The main block of a grooving plane, 40 a year, carries every setting and takes 150 N from the hand at its heel. In mm from toe (x), fence side (y) and top (z, downwards): arms with 22 mm threads cross at x 42.5 and 157.5, z 43, between nuts with faces 44 and 38 across; a 15.9 wide iron centred on y 29.5 beds at 50° from x 152.5, its wedge's front at 59° from x 119; the wedge tip's 20 mm scoop, 40° askew, throws shavings away from the fence. Steel runners, the rear one supporting the iron, stand on y 28 from z 60 to 98, with screw holes at z 67.5, x 13, 31, 49, 115, 165 and 215; at x 74, y 12 a 17.9×9.8 post, whose 17×14 rim stops at z 37, slides under a flush 52×16.5×5 plate with holes 39 apart.

Rosewood, routed in one piece with a closed handle, grain lengthwise, then oiled. The handle is 26 mm thick with rounded grips, and joins the block above and below the hand hole.

The arm bores are plain, 22.5 mm, so the arms slide freely. Their mouths are rounded to R2, which lets the thread's crests ride over the edge. The side under the outer nuts is 54 mm wide, against 45 mm at the top.

The iron's mortise is 16.4 mm wide. Its bed falls away by 0.5° from 25 mm down, so the iron always reaches the rear runner. The throat stands 1.5 mm back from the wedge's scoop and leaves no lip to catch shavings.

The post's mortise is 18 × 10 mm, looser across the grain, where wood moves. It opens to 18 × 15 mm above z 37, and that step stops the rim. Both mortises are open at each end, so they can be squared after routing.

The model, in CadQuery:

```python
"""Body. x and y run as in the brief, but z points up from the top, so depths are negative."""

from math import cos, radians, sin, tan
import cadquery as cq

STOCK_L, STOCK_H, TOP_W, ARRIS = 247, 78, 45, 1
STOCK_W, SHOULDER_Z = 54, -24  # raised band under the outer nuts
REBATE_Z = -60  # roof of the rebate for the skates
ARM_XS, ARM_Z = (42.5, 157.5), -43
BORE_D, BORE_MOUTH_R = 22.5, 2  # plain bores in which the arms slide; the crests ride over their rounded mouths
HANDLE_Y, HANDLE_T, LEDGE_Z = 11, 26, -54
RAMP_X, CREASE_X, HEEL_X, HORN_X, GRIP_X = 151, 188, 234, 259, 270
GRIP_R, HEEL_R = 12, 10
CREASE_R = 4.5  # the crease at the foot of the horn keeps the cutter's radius
HANDLE_FAR = HANDLE_Y + HANDLE_T
STOCK_SECTION = [(0, -STOCK_H), (STOCK_W, -STOCK_H), (STOCK_W, SHOULDER_Z), (TOP_W, SHOULDER_Z + STOCK_W - TOP_W), (TOP_W, -ARRIS),
                 (HANDLE_FAR, TOP_W - HANDLE_FAR - ARRIS), (HANDLE_Y, HANDLE_Y - ARRIS), (0, -ARRIS)]
BODY_SIDE = [(0, 0, ARRIS), (0, -STOCK_H, ARRIS), (HEEL_X, -STOCK_H), (238, REBATE_Z, 12), (276, REBATE_Z), (276, 29), (240, 42.5, 80),
             (198, 31, 38), (CREASE_X, 12, CREASE_R), (173, 12, 30), (RAMP_X, 0, 20)]
GRIP_BACK = [(GRIP_X, -STOCK_H), (271, -46, 55), (255, -13, 120), (232, 23, 10), (252, 30, 30), (GRIP_X, 30)]
HANDLE_SIDE = [*GRIP_BACK, (GRIP_X, 50), (RAMP_X, 50), (RAMP_X, -STOCK_H)]
HAND_HOLE = [(167, 1, 20), (209, 1, 28), (243, LEDGE_Z - 1, 18), (180, LEDGE_Z - 1, 14)]
FINGER_RECESS = [(252, LEDGE_Z), (252, 11), (172.5, 11, 11), (177, -21, 80), (194, LEDGE_Z, 20)]
BED_X, MORTISE_X, BED_ANGLE, IRON_TAPER, WEDGE_ANGLE = 152.5, 119, 50, 1, 10
IRON_Y = 29.5
IRON_T = 6
MORTISE_W = 16.4
BED_Z, BED_RELIEF = -25, 0.5  # below this the bed falls away, so the wedge always presses the iron onto the skate
SHAVING = 0.2
WEDGE_TIP, FEATHER = -100, 25  # the wedge's tip is scooped to a feather edge on the iron
THROAT_D, THROAT_SKEW = 20, 40  # scoop and throat lie askew, and roll the shaving out away from the fence
THROAT_STEP = 1.5  # the throat stands back from the scoop, so that no lip meets the shaving
SKATE_T = 3
SKATE_DROP = 20
FRONT_SCREW_XS, REAR_SCREW_XS, SKATE_SCREW_Z = (13, 31, 49), (115, 165, 215), -67.5
SOLE_Z = -STOCK_H - SKATE_DROP
KEEL_W = IRON_Y - SKATE_T / 2
STOP_X, STOP_Y, PLATE_L, PLATE_W, PLATE_SCREW_PITCH = 74, 12, 52, 16.5, 39
PLATE_T, PLATE_PLAY = 5, 0.4  # the plate bears the screw that drives the post, turned hard against a stop
PLATE_R = 1  # corners suit the routed seat
POST_L = 18
POST_W = 10
POST_H = 61
POST_RIM, POST_RIM_H, POST_RIM_R, RIM_PLAY = 2, 4, 4, 1  # the rim stops the depth shoe, fixed under the post, level with the runners
SHOE_T = 4
PLATE_SEAT = PLATE_L + PLATE_PLAY, PLATE_W + PLATE_PLAY, PLATE_R + PLATE_PLAY / 2
POST_HEAD = POST_L - RIM_PLAY, POST_W + 2 * POST_RIM, POST_RIM_R
POST_ROOM, POST_ROOM_Z = (POST_L, POST_HEAD[1] + RIM_PLAY, POST_RIM_R + RIM_PLAY / 2), SOLE_Z + SHOE_T + POST_H - POST_RIM_H
PLATE_SCREW = (5, 25)
PLATE_SHANK = 0.4 * PLATE_SCREW[1]  # plain part of a DIN 96 screw
PLATE_PILOT = (3.5, 26)
SKATE_PILOT = (2.5, 23)
PLATE_HOLE = 5.5


def along(x, angle, z):
    """The point at height z of a slope that leaves the body's top at x."""
    return x + z / tan(radians(angle)), z


FACE_ANGLE = BED_ANGLE - IRON_TAPER
BREAST_ANGLE = FACE_ANGLE + WEDGE_ANGLE
BED_SIN, BED_COS = sin(radians(BED_ANGLE)), cos(radians(BED_ANGLE))
BACK_X, BACK_Z = along(BED_X, BED_ANGLE, SOLE_Z - SHAVING - IRON_T * BED_COS)
EDGE_X = BACK_X - IRON_T * BED_SIN
FACE_X = EDGE_X + (SHAVING - SOLE_Z) / tan(radians(FACE_ANGLE))
ON_IRON = cq.Location((FACE_X, IRON_Y, 0), (0, 1, 0), -FACE_ANGLE)
THROAT_H = THROAT_D / 2 * cos(radians(FEATHER))
THROAT_ENDS = WEDGE_TIP - 2 * THROAT_D, WEDGE_TIP - THROAT_D / 2 * sin(radians(FEATHER))
HOLLOW_ANGLE = BED_ANGLE + BED_RELIEF
HOLLOW_X = along(BED_X, BED_ANGLE, BED_Z)[0] - BED_Z / tan(radians(HOLLOW_ANGLE))
MORTISE = [along(MORTISE_X, BREAST_ANGLE, 8), along(MORTISE_X, BREAST_ANGLE, -STOCK_H), along(HOLLOW_X, HOLLOW_ANGLE, -STOCK_H),
           along(BED_X, BED_ANGLE, BED_Z), along(BED_X, BED_ANGLE, 8)]


def outline(plane, corners):
    """The closed outline through a list of corners (x, y[, radius]), drawn on a workplane."""
    bends = []
    for before, corner, after in zip(corners[-1:] + corners[:-1], corners, corners[1:] + corners[:1]):
        point = cq.Vector(*corner[:2])
        radius = corner[2] if len(corner) > 2 else 0
        back = (cq.Vector(*before[:2]) - point).normalized()
        ahead = (cq.Vector(*after[:2]) - point).normalized()
        half = back.getAngle(ahead) / 2
        reach = radius / tan(half)
        middle = point + (back + ahead).normalized() * (radius / sin(half) - radius)
        bends.append((radius, point + back * reach, middle, point + ahead * reach))
    sketch = plane.moveTo(bends[-1][3].x, bends[-1][3].y)
    for radius, start, middle, end in bends:
        sketch = sketch.lineTo(start.x, start.y)
        if radius:
            sketch = sketch.threePointArc((middle.x, middle.y), (end.x, end.y))
    return sketch.close()


def xz(y=0):
    """The upright workplane at y."""
    return cq.Workplane("XZ", origin=(0, y, 0))


def rounded(origin, length, width, radius, height):
    """A block with rounded upright edges, centred on its origin in plan."""
    return cq.Workplane("XY", origin=origin).rect(length, width).extrude(height).edges("|Z").fillet(radius)


def handle():
    """The closed handle, with its grip and the tip of its horn rounded, and its top edges eased."""
    tote = (
        outline(xz(HANDLE_Y), HANDLE_SIDE).extrude(-HANDLE_T)
        .cut(outline(xz(HANDLE_Y), HAND_HOLE).extrude(-HANDLE_T))
        .edges("%CIRCLE").fillet(GRIP_R)
    )
    middle_y = HANDLE_Y + HANDLE_T / 2
    horn = rounded((HORN_X - 2 * GRIP_R, middle_y, GRIP_R), 4 * GRIP_R, HANDLE_T + 0.1, GRIP_R, STOCK_H)
    waste = (
        cq.Workplane("XY", origin=(HORN_X, middle_y, GRIP_R))
        .rect(2 * GRIP_R, 2 * HANDLE_T).extrude(STOCK_H)
        .cut(horn)
    )
    eased = (
        outline(xz(HANDLE_Y), [(0, 0), (0, -STOCK_H), *BODY_SIDE[2:]]).extrude(-HANDLE_T)
        .faces("|Y").edges().filter(lambda e: e.Center().z > -0.001)
        .chamfer(ARRIS)
    )
    return tote.cut(waste).intersect(eased)


def throat():
    """The shaving's way out, as it lies on the iron's face."""
    slot = (
        xz(-MORTISE_W / 2)
        .center(sum(THROAT_ENDS) / 2, THROAT_H)
        .slot2D(THROAT_ENDS[1] - THROAT_ENDS[0] + THROAT_D, THROAT_D)
        .val()
    )
    skew = radians(THROAT_SKEW)
    return cq.Solid.extrudeLinear(cq.Face.makeFromWires(slot), cq.Vector(sin(skew), cos(skew), 0) * STOCK_W)


side = (
    outline(xz(), BODY_SIDE)
    .pushPoints([(x, ARM_Z) for x in ARM_XS]).circle(BORE_D / 2)
    .extrude(-STOCK_W)
)
body = (
    outline(cq.Workplane("YZ"), STOCK_SECTION).extrude(STOCK_L)
    .cut(outline(xz(), FINGER_RECESS).extrude(-STOCK_W))
    .edges("|Z").edges(">X").fillet(HEEL_R)
    .union(handle())
    .intersect(side)
    .edges("%CIRCLE").filter(lambda e: abs(e.radius() - BORE_D / 2) < 1e-4)
    .fillet(BORE_MOUTH_R)
)

# rebate and pilot holes for the skates
body = body.cut(
    cq.Workplane("XY", origin=(0, KEEL_W, -STOCK_H))
    .box(STOCK_L, STOCK_W, STOCK_H + REBATE_Z, centered=False)
)
body = body.cut(
    xz(KEEL_W)
    .pushPoints([(x, SKATE_SCREW_Z) for x in FRONT_SCREW_XS + REAR_SCREW_XS])
    .circle(SKATE_PILOT[0] / 2).extrude(SKATE_PILOT[1])
)

# wedge mortise and throat
body = body.cut(outline(xz(IRON_Y), MORTISE).extrude(MORTISE_W / 2, both=True))
body = body.cut(cq.Workplane(obj=throat().moved(ON_IRON * cq.Location((THROAT_STEP, 0, 0)))))

# stepped mortise for the post, and seat for the top plate
stop = cq.Workplane("XY", origin=(STOP_X, STOP_Y, 0))
screws = stop.rarray(PLATE_SCREW_PITCH, 1, 2, 1)
body = (
    body
    .cut(stop.rect(POST_L, POST_W).extrude(-STOCK_H))
    .cut(rounded((STOP_X, STOP_Y, 0), *POST_ROOM, POST_ROOM_Z))
    .cut(rounded((STOP_X, STOP_Y, 0), *PLATE_SEAT, -PLATE_T))
    .cut(screws.circle(PLATE_PILOT[0] / 2).extrude(-PLATE_PILOT[1]))
    .cut(screws.circle(PLATE_HOLE / 2).extrude(-PLATE_SHANK))
)

result = body
```
